A small inspection drone has a milled frame whose lightening pockets open downward. They must be covered, so that dirt doesn't pack into them.

Sizes are from the craft's centre, x fore and aft.
- The frame's body is 76 × 58 mm, with a 24 mm wide lobe out to y = −48. Four arms lie at 49° to x, 22 mm wide at the centre and 17 at 130 mm out.
- The underside is flat to y = ±30, then rises at 3.5°.
- On each arm there is solid material between 100 and 107 mm out, and the outer pocket ends at 117.5.
- Motors are clamped from 117 mm outward, through a 2 mm metal plate on the frame's underside, with up to 500 N under each M3 screw head.
- Legs press against the underside, with screws at 54.5 and 61.5 mm along each arm. A bracket has M3 screws at (0, −33) and (0, −42).
- A hoop, 2 mm thick, runs along under the middle of each arm, about 4 mm below the frame at 103.5 mm out.
- Four hexagon posts, 5.5 mm across flats, must seat on the frame itself at (−30, ±28.4) and (24, ±28.4).
- 25 a year.

The cover has to follow three planes and weigh little. I cut it from 2 mm ABS sheet on a router, since under a laser ABS melts at the edge and gives off hydrogen cyanide, and bend it hot along two creases at y = ±30. One piece then covers the pockets, except for the last millimetre of the outer ones. The motors' plates close half of that, and a slit of about 0.5 mm stays open.

It stops at 116.5 mm along each arm. An M3 cap head bears on about 15 mm², so 500 N would press the plastic at some 34 MPa. ABS would creep under that, and the motor would work loose.

The posts pass through 7.4 mm holes, which clear their 6.4 mm corners, so they tighten against the frame. The leg and bracket screws pass through 3.4 mm holes and help to hold the sheet. Near each arm's end, one M2.5 screw at 103.5 mm goes into the solid land between the pockets and keeps the tip from drooping. It sits 4.5 mm to one side, where a key gets past the hoop.

The model, in CadQuery:

```python
"""Belly cover."""

import math
import cadquery as cq

M25_CLEAR = 2.9
M3_CLEAR = 3.4
COVER_T = 2
FRAME_T = 8
FRAME_H = COVER_T + FRAME_T
CREASE, DIHEDRAL = 30, 3.5
ARM_ANGLE, MOTOR_R = 49, 130
ARM_ANGLES = (180 + ARM_ANGLE, -ARM_ANGLE, ARM_ANGLE, 180 - ARM_ANGLE)  # near left, near right, far right, far left
HANDS = (1, -1, 1, -1)  # 1: the cover's screw sits anticlockwise of that arm's middle line, seen from above; -1: clockwise
ARM_ROOT_W, ARM_TIP_W = 22, 17
BODY_L, BODY_W, LOBE_W, LOBE_Y, FRAME_FILLET = 76, 58, 24, 48, 4  # the lobe is on the -y side only, and carries the bracket
COVER_END = 116.5
COVER_SCREW = (103.5, 4.5)  # along the arm, and beside the hoop
POST_HOLE = 7.4
LEG_SCREWS = (54.5, 61.5)
BRACKET_BOLTS = (-42, -33)
TRAY_POST_XS = (-30, 24)
TRAY_POST_Y = 28.4


def wing(side):
    """The cover's sloping underside on that side, from the middle of its flat underside; the frame starts COVER_T higher."""
    return cq.Location((0, side * CREASE, 0), (1, 0, 0), side * DIHEDRAL) * cq.Location((0, -side * CREASE, 0))


def rise(y):
    return max(abs(y) - CREASE, 0) * math.tan(math.radians(DIHEDRAL))


ARMS = [wing(1 if 0 < a < 180 else -1) * cq.Location((0, 0, 0), (0, 0, 1), a) for a in ARM_ANGLES]  # x along the arm, z up from the cover's underside
TRAY_POSTS = [(x, side * TRAY_POST_Y) for x in TRAY_POST_XS for side in (-1, 1)]
BRACKET_HOLES = [(0, y) for y in BRACKET_BOLTS]


def cover_outline(height):
    """The cover's plan, as an upright block."""
    end_w = ARM_ROOT_W + (ARM_TIP_W - ARM_ROOT_W) * COVER_END / MOTOR_R
    lobe = (
        cq.Workplane("XY")
        .box(LOBE_W, LOBE_Y, height, centered=(True, True, False))
        .edges("|Z")
        .fillet(6)
        .translate((0, -LOBE_Y / 2, 0))
    )
    arm = (
        cq.Workplane("XY")
        .polyline([(0, -ARM_ROOT_W / 2), (COVER_END, -end_w / 2), (COVER_END, end_w / 2), (0, ARM_ROOT_W / 2)])
        .close()
        .extrude(height)
    )
    plan = cq.Workplane("XY").rect(BODY_L, BODY_W).extrude(height).union(lobe)
    for angle in ARM_ANGLES:
        plan = plan.union(arm.rotate((0, 0, 0), (0, 0, 1), angle))
    # the inner corners where the arms meet the body and the lobe
    return plan.edges("|Z").filter(lambda e: 1 < abs(e.Center().y) < CREASE + 3).fillet(FRAME_FILLET)


def holes(plane, points, d):
    return cq.Workplane(plane).pushPoints(points).circle(d / 2).extrude(1.5 * FRAME_H, both=True)


reach = MOTOR_R
ys = (-reach, -CREASE, CREASE, reach)
plate = (
    cq.Workplane("YZ")
    .polyline([(y, rise(y)) for y in ys] + [(y, COVER_T + rise(y)) for y in ys[::-1]])
    .close()
    .extrude(reach, both=True)
    .intersect(cover_outline(2 * FRAME_H))
    .cut(holes("XY", TRAY_POSTS, POST_HOLE))
    .cut(holes("XY", BRACKET_HOLES, M3_CLEAR))
)
for arm, hand in zip(ARMS, HANDS):
    plane = cq.Plane(arm)
    plate = plate.cut(holes(plane, [(COVER_SCREW[0], hand * COVER_SCREW[1])], M25_CLEAR))
    plate = plate.cut(holes(plane, [(r, 0) for r in LEG_SCREWS], M3_CLEAR))

result = plate
```
